While a racing drone is carried or parked, this part covers the two camera lenses behind its nose window, and it is pulled off by hand before each flight. The nose face is flat and 52 mm wide. Measured up the face from its lower edge, it ends at 72 mm at the sides and 76 mm in the middle. The window is 43 mm wide and runs from 6 to 68 mm. A 1.5 mm foam plug, slightly larger than the window, is stuck to this part's back and does the gripping. Expect drops on concrete, and scuffing in cases. The series uses 600 a year, one for each aircraft.

Since the foam does the holding, the cap itself can be a plain flat sheet. I use black polycarbonate, 0.8 mm thick: it bends when dropped where acrylic would crack, and it needs no paint.

The outline repeats the face with its shallow peak and, but for a pull tab, stays 0.3 mm inside the side and top edges, so nothing else overhangs to catch in a case. It overlaps the window by 4.2 mm at each side and by at least 3.7 mm at the top, which bears on the skin and stops the cap from being pushed through onto the lenses. The lower edge is 5.5 mm up the face, 0.5 mm below the window. The corners are rounded by 0.8 mm for the fingers. Without a tab the cap would give them nothing to pull: it lies flat on the skin all round, and only its 0.8 mm edge stands up. So a tab in the middle of the top edge, 15 mm wide, reaches 10 mm past the face's peak, where the skin falls away and a fingertip gets behind it. That is the one overhang, and the thin sheet lets it bend if it catches.

Laser cutting gives the finished outline in one step, with no tool to pay for.

The model, in build123d:

```python
"""Visor. The black cap that guards both lenses on the ground. It is pulled off for flight."""

from build123d import *

NOSE_SIDE = 72
NOSE_PEAK = 76
VISOR_T, VISOR_FROM, VISOR_HALF = 0.8, 5.5, 25.7
TAB_W, TAB_OUT = 15, 10  # the pull tab, and how far it reaches past the face's peak


def flat(points):
    """The face inside these corners, looking up."""
    area = sum(a[0] * b[1] - a[1] * b[0] for a, b in zip(points, points[1:] + points[:1]))
    return Face(Wire.make_polygon(points if area > 0 else points[::-1]))


def visor_outline():
    with BuildSketch() as outline:
        add(flat([(-VISOR_HALF, VISOR_FROM), (VISOR_HALF, VISOR_FROM), (VISOR_HALF, NOSE_SIDE - 0.3), (0, NOSE_PEAK - 0.3), (-VISOR_HALF, NOSE_SIDE - 0.3)]))
        with Locations((0, NOSE_PEAK)):  # the tab's lower half merges with the cap
            Rectangle(TAB_W, 2 * TAB_OUT)
        fillet(outline.vertices(), 0.8)
    return outline.sketch


with BuildPart() as visor:
    extrude(visor_outline(), VISOR_T)

result = visor.part
```
